Two valve rods have to move as one when a single central stem pushes them, and a crosspiece joins the three inside an effusion cell. The rods are 3 mm molybdenum, 16.5 mm to either side of the stem, with M3 threads 14 mm long at their ends. Each must be adjustable by 1.5 mm either way, to level the valve and set its zero. The stem comes from behind with an M4 thread and a 6 mm shoulder. The stroke is 5 mm. Near the axis, bare wires leave 12 mm ahead of the crosspiece's rear face with the valve shut, stroke included, and 5 mm to each side of the rods' plane. Shutting pulls with 24 N; freeing a stuck valve can take 390 N at the stem. It sits in ultra-high vacuum at roughly 400 °C, and 40 are made a year.

This is a short beam pushed in the middle and held at both ends. I mill it from molybdenum plate: it then grows at the same rate as the rods and their nuts, and the clamping stays as set through heating and cooling.

It is 40 mm long, 8 mm wide and 6 mm thick. The weakest section is at the M4 hole, where 4 mm of width remains. At 390 N the stress there is 195 N × 16.5 mm / 24 mm³ = 134 MPa, well below molybdenum's yield. The thickness also gives the M4 thread one and a half diameters. With the 5 mm stroke it takes 11 of the 12 mm ahead.

The rods pass through plain 3.4 mm holes, with a nut on each side. The two nuts and the yoke fill 10.8 mm of the 14 mm thread, and the rest is the adjustment. The 8 mm width carries an M3 nut's whole face.

The part in build123d (millimetres):

```python
"""Yoke."""

from math import cos, radians, sin
from build123d import *

ROD_Y = 16.5
YOKE_T = 6
YOKE_L = 40
YOKE_W = 8
YOKE_HOLE = 3.4
CUT = Mode.SUBTRACT


def circle_of(r, n, start=0):
    return [(r * cos(radians(start + 360 * k / n)), r * sin(radians(start + 360 * k / n))) for k in range(n)]


RODS = circle_of(ROD_Y, 2, 90)


def holes(d, places):
    with Locations(*places):
        Cylinder(d / 2, 400, mode=CUT)


with BuildPart() as yoke:
    with BuildSketch():
        SlotOverall(YOKE_L, YOKE_W, rotation=90)
    extrude(amount=YOKE_T)
    holes(YOKE_HOLE, RODS)
    holes(4, [(0, 0)])

result = yoke.part
```
